On the knurled 2 mm shaft of a small toy motor, which gives 0.8 mN m at 9,000 rpm, this gear drives the first wheel of a reduction train, and 100,000 are needed a year. The wheel is PA6 with 30 teeth of module 0.5, a profile shift of -0.4 and a 20 degree pressure angle; its axis is 9.5 mm from the shaft, and its teeth lie 5.1 to 7.1 mm from the motor's face. The motor's nose stands 1.6 mm out from that face, the shaft ends at 9.5 mm, and the gear turns in grease inside a 6.3 mm bore that is open toward the wheel.

A centre distance of 9.5 mm at module 0.5 means 38 teeth in all, so this gear has 8. So few teeth would be undercut, and I shift the profile by +0.4, which matches the wheel's -0.4 and keeps the distance. The shift also puts the root at 3.15 mm across, which leaves 0.6 mm of wall over the shaft.

I mould it in acetal, which runs well on PA6. The tooth force is only 0.8 mN m / 2 mm = 0.4 N, so the grip on the shaft matters more than tooth strength. The bore is 1.92 mm, a press fit of 0.08 mm on the knurl. Behind the 4.5 mm of teeth a plain hub, 4.4 mm across and 2.5 mm long, brings the grip to 7 mm and still clears the motor's nose by 0.6 mm. A cone at the hub's mouth leads the shaft in, and takes 0.3 mm of that grip, so 6.7 mm hold.

The model, in FreeCAD:

```python
"""Motor pinion. z = 0, where the hub meets the teeth, lies 4.7 mm from the motor's face; z runs away from the motor."""

import math
import FreeCAD as App
import Part
from FreeCAD import Vector

Z = Vector(0, 0, 1)
PRESS = 0.08
PINION_BORE = 2 - PRESS
MODULE = 0.5
SHIFT = 0.4
BACKLASH = 0.1
MOTOR_TEETH = 8
PINION_W = 4.5


def polar(r, angle):
    return Vector(r * math.cos(math.radians(angle)), r * math.sin(math.radians(angle)), 0)


def peg(at, way, d, length, draft=1.0):
    """A round post or core pin: d across at its start, narrowing by the draft."""
    tip = d / 2 - length * math.tan(math.radians(draft))
    return Part.makeCone(d / 2, tip, length, at, way)


def gear(teeth, module, shift):
    """Involute teeth of 20 degrees, the first on the x axis. Shifted pinions have shortened tips."""
    pitch, pressure = module * teeth / 2, math.radians(20)
    base = pitch * math.cos(pressure)
    root = pitch + module * (shift - 1.25)
    tip = pitch + module * (1 + shift - 0.2 * (shift > 0))
    mid = (base + tip) / 2
    thick = module * (math.pi / 2 + 2 * shift * math.tan(pressure)) - BACKLASH / 2

    def involute(a):
        return math.tan(a) - a

    def half(r):
        return math.degrees(thick / (2 * pitch) + involute(pressure) - involute(math.acos(min(base / r, 1))))

    edges = []
    for k in range(teeth):
        angle = 360 * k / teeth
        a = [polar(r, angle - half(r)) for r in (root, base, mid, tip)]
        b = [polar(r, angle + half(r)) for r in (root, base, mid, tip)]
        following = polar(root, 360 * ((k + 1) % teeth) / teeth - half(root))
        edges += [
            Part.LineSegment(a[0], a[1]).toShape(),
            Part.Arc(a[1], a[2], a[3]).toShape(),
            Part.LineSegment(a[3], b[3]).toShape(),
            Part.Arc(b[3], b[2], b[1]).toShape(),
            Part.LineSegment(b[1], b[0]).toShape(),
            Part.LineSegment(b[0], following).toShape(),
        ]
    return Part.Face(Part.Wire(edges))


def make_motor_pinion():
    pinion = gear(MOTOR_TEETH, MODULE, SHIFT).extrude(Z * PINION_W)
    pinion = pinion.fuse(peg(Vector(0, 0, 0), -Z, 4.4, 2.5)).removeSplitter()
    end = Vector(0, 0, -2.5)
    pinion = pinion.cut(Part.makeCylinder(PINION_BORE / 2, 8, end, Z))
    return pinion.cut(peg(end, Z, 2.4, 0.3, 40))


result = make_motor_pinion()
Part.show(result)
```
